- Smooth pulley that runs on the back of a six-rib car belt.
- Datum: the middle of its ball bearing; forward is positive.
- Bearing: 40 mm outside, 12 mm wide. Its outer ring has a groove 3 mm wide and 39.2 mm at the bottom, cut 0.25 mm off centre. It comes sealed and greased.
- Belt: 21.4 mm wide, centred on the datum, wandering 1.5 mm either way. It may not be bent round less than 60 mm.
- Behind: a fixed shield, 52 mm across, up to -10.2 mm; the arm's face at -14.2 mm.
- In front: a fixed washer, 35 mm across, from +7 to +9 mm.
- Load: 410 N running, 680 N at times. Belt speed up to 40 m/s.
- Under load the axis leans a few tenths of a degree, front edge away from the belt.
- -40 to 120 °C, grit and spray. 60,000 a year.

Moulding the pulley straight round the bearing saves a machined seat and a pressing step. PA6-GF30 has the stiffness and bears the heat. At 40 m/s the rim's own hoop stress is only 1,360 x 40² = 2.2 MPa, so the belt load governs.

The plastic fills the off-centre groove, which keys the pulley against turning. Lips of 1.5 mm close over both faces of the outer ring, and their 37 mm opening leaves 1 mm round the washer.

The tread is 70 mm across and 26.5 mm wide. Less its edge radii, 25.7 mm are flat, for the 24.4 mm that the belt uses. It rises by 0.5 degrees to the front, which offsets the lean and serves as draft.

A 2 mm web in the middle and 33 ribs a side, each 1.3 mm thick, carry the 2 mm rim. Gaps of only about 5 mm between the ribs keep it from sagging there, and thin sections cool evenly. Three small pips on the hub are where it is fed.

The model, in CadQuery:

```python
"""Pulley. Ribbed alike on both sides of its web. The hub's lips close over the bearing's outer ring."""

from math import radians, tan
import cadquery as cq

DRAFT_IN = 3
ROOT_R = 0.6
PULLEY_D = 70
PULLEY_W = 26.5
RIM_T, RIM_EDGE_R, RIBS, RIB_T, RIB_FOOT_R = 2, 0.4, 33, 1.3, 25
TREAD_DRAFT = 0.5  # rises to the front, against the pulley's tilt under the belt
WEB_T, PULLEY_HUB_R, HUB_LIP = 2, 23, 1.5
PIPS, PIP_AT, PIP_D = 3, 21, 3.2  # the hub is fed through them
BEARING_D = 40
BEARING_W = 12
GROOVE_W, GROOVE_DEPTH, GROOVE_OFFSET = 3, 0.4, 0.25  # off centre, so that it keys the pulley


def lean(height, angle):
    """How far a face at that angle moves aside over that height."""
    return height * tan(radians(angle))


def bearing_groove():
    """The groove in the middle of the outer ring, which the pulley fills."""
    r, half = BEARING_D / 2, GROOVE_W / 2
    core = cq.Workplane("XY").moveTo(GROOVE_OFFSET, 0).circle(r - GROOVE_DEPTH).extrude(half, both=True)
    return cq.Workplane("XY").circle(r).extrude(half, both=True).cut(core)


r, half, ring_r, ring_z = PULLEY_D / 2, PULLEY_W / 2, BEARING_D / 2, BEARING_W / 2
rim_r, hub_z, taper = r - RIM_T, ring_z + HUB_LIP, lean(half, TREAD_DRAFT)
side = [(ring_r, ring_z), (ring_r - HUB_LIP, ring_z), (ring_r - HUB_LIP, hub_z), (PULLEY_HUB_R, hub_z),
        (PULLEY_HUB_R + lean(hub_z, 1), WEB_T / 2), (rim_r - lean(half, 1), WEB_T / 2), (rim_r, half)]

rib_top = (
    cq.Workplane("XZ")
    .polyline([(ring_r, hub_z - 0.5), (RIB_FOOT_R, hub_z - 0.5), (rim_r, half - 0.5), (ring_r, half)])
    .close()
    .extrude(RIB_T, both=True)
)
rib = (
    cq.Workplane("XY")
    .moveTo((PULLEY_HUB_R + rim_r) / 2, 0)
    .rect(rim_r - PULLEY_HUB_R + 2, RIB_T)
    .extrude(half - 0.5, taper=0.75)
    .cut(rib_top)
    .mirror("XY", union=True)
)
ribs = cq.Workplane("XY").polarArray(0, 0, 360, RIBS).eachpoint(lambda loc: rib.val().moved(loc))

pips = (
    cq.Workplane("XY", origin=(0, 0, hub_z))
    .polarArray(PIP_AT, 0, 360, PIPS)
    .circle(PIP_D / 2)
    .extrude(half - hub_z, taper=DRAFT_IN)
)

outline = [(x, -z) for x, z in side] + [(r - taper, -half), (r + taper, half)] + side[::-1]
profile = (
    cq.Sketch()
    .polygon(outline + outline[:1])
    .vertices(">Y or <Y")
    .fillet(RIM_EDGE_R)
    .reset()
    .vertices(cq.selectors.BoxSelector((0, -WEB_T, -1), (r + 1, WEB_T, 1)))
    .fillet(ROOT_R)
    .reset()
)
pulley = (
    cq.Workplane("XZ")
    .placeSketch(profile)
    .revolve(360, (0, 0, 0), (0, 1, 0))
    .union(ribs)
    .union(bearing_groove())
    .union(pips)
)

result = pulley
```
